- Bottom plate of a drone's hub; it joins four arms, two legs and a hanging cage. Datum: hub axis, x forward, mm.
- Arm sockets on top, on the 45° diagonals: M3 at radii 118.7 and 164.7, 11 to each side of the arm's line.
- Posts to a second plate 46 above: M3 at (±41, ±150), (±77, ±150), (±128, 0).
- Leg blocks below: M3 at x ±59, y ±128.5 and ±159.5.
- Cage hangers below: M3 at x -108 and 100, y ±66.
- Power board: M3 at (±18, ±45). Cable clamp: screws at (-102.2, -51.8), (-117.8, -36.2).
- Cable ways with rubber trim, 48 x 56: at (±82, 0), and turned 90° at (0, -84).
- Load: four rotors at (±330, ±330) lift 40 N each; weight hangs at the centre.
- Humid greenhouse air. 5 a year.

Every neighbour bolts flat to this plate, so it can be a plain sheet with holes. I laser-cut it from 1.52 mm 7075 and anodise it against the damp.

The two plates work as a box. Two rotors on one side bend the hub by 80 N x 0.33 m = 26.4 N m, which becomes 556 N in each plate, 47.5 mm apart. At the weakest section, through the power board's holes 18 mm from the centre line, 97 mm of width is left, or 148 mm², so the mean stress is below 4 MPa. That allows four more windows besides the three cable ways, to save weight.

The outline is an octagon, 280 x 336 mm. Its slanted edges lie 177 mm from the axis, 12 mm outside the last socket screws. All screw holes are 3.4 mm, for M3 with some play, and the outline's and windows' corners have 8 mm radii, which the rubber trim can follow.

The part in FreeCAD (millimetres):

```python
"""Lower plate."""

import math
import FreeCAD as App
import Part
from FreeCAD import Vector

SHEET_T = 1.52
M3_CLEAR = 3.4
ARM_ANGLES = (-45, 45, 135, 225)  # front right, front left, rear left, rear right
ARM_Z, HUB_GAP = 411, 46  # middle of the hub, room between its plates
LOWER_TOP = ARM_Z - HUB_GAP / 2
LOWER_Z = LOWER_TOP - SHEET_T
CABLE_WINDOW = (48, 56)
LOWER_WAYS = [(82, 0, 0), (-82, 0, 0), (0, -84, 90)]
LOWER_QUARTER = [(140, 110), (82, 168)]  # corners of the lower plate
LOWER_WINDOWS = [(0, 84, 60, 48), (0, 0, 76, 68), (0, 143, 66, 34), (0, -143, 66, 34)]
WINDOW_R = 8
SPACER_SPOTS = [(x, y) for x in (-77, -41, 41, 77) for y in (-150, 150)] + [(128, 0), (-128, 0)]
GRIP_AT = (-110, -44)
GRIP_SCREW = 11
ARM_START = 160
DIHEDRAL = 3
RISE = math.tan(math.radians(DIHEDRAL))
FLANGE_Z = (-46, 0)
FLANGE_T = 7
FLANGE_SCREW = 11
LOWER_RADII = [ARM_START + z + FLANGE_T / 2 + HUB_GAP / 2 * RISE for z in FLANGE_Z]  # of their screws: the flanges lean with the arm
TRACK = 550
SKID_D = 12
STRUT_X = 59
LEAN = 19
SLOPE = math.tan(math.radians(LEAN))
GEAR_Y = TRACK / 2 - (LOWER_Z - SKID_D / 2) * SLOPE
GEAR_SCREW = 15.5
HANGER_SPOTS = [(x, y) for x in (-108, 100) for y in (-66, 66)]
POWER_HOLES = [(x, y) for x in (-18, 18) for y in (-45, 45)]


def holes(d, spots):
    return [Part.makeCylinder(d / 2, SHEET_T, Vector(x, y, 0)) for x, y in spots]


def rounded(solid):
    upright = [e for e in solid.Edges if e.BoundBox.ZLength > SHEET_T / 2]
    return solid.makeFillet(WINDOW_R, upright)


def window(x, y, length, width, turn=0):
    opening = rounded(Part.makeBox(length, width, SHEET_T, Vector(-length / 2, -width / 2, 0)))
    opening.rotate(Vector(0, 0, 0), Vector(0, 0, 1), turn)
    opening.translate(Vector(x, y, 0))
    return opening


def shifted(spots, x, y):
    return [(a + x, b + y) for a, b in spots]


def arm_spots(radius, side):
    return [(radius * math.cos(a) - side * math.sin(a), radius * math.sin(a) + side * math.cos(a)) for a in map(math.radians, ARM_ANGLES)]


def flange_screws(radii):
    return [(radius, side) for radius in radii for side in (-FLANGE_SCREW, FLANGE_SCREW)]


LOWER_SPOTS = [spot for screw in flange_screws(LOWER_RADII) for spot in arm_spots(*screw)]
GEAR_SPOTS = [(x, side * (GEAR_Y + step)) for x in (-STRUT_X, STRUT_X) for side in (-1, 1) for step in (-GEAR_SCREW, GEAR_SCREW)]
GRIP_SPOTS = shifted([(-side * GRIP_SCREW * math.sqrt(0.5), side * GRIP_SCREW * math.sqrt(0.5)) for side in (-1, 1)], *GRIP_AT)


half = LOWER_QUARTER + [(-x, y) for x, y in reversed(LOWER_QUARTER)]
corners = [Vector(x, y, 0) for x, y in half + [(-x, -y) for x, y in half]]
outline = Part.Face(Part.makePolygon(corners + corners[:1]))
plate = rounded(outline.extrude(Vector(0, 0, SHEET_T)))

openings = [window(*spec) for spec in LOWER_WINDOWS]
openings += [window(x, y, *CABLE_WINDOW, turn) for x, y, turn in LOWER_WAYS]
plate = plate.cut(openings)
plate = plate.cut(holes(M3_CLEAR, LOWER_SPOTS + SPACER_SPOTS + GEAR_SPOTS + HANGER_SPOTS + POWER_HOLES + GRIP_SPOTS))

result = plate
Part.show(result)
```
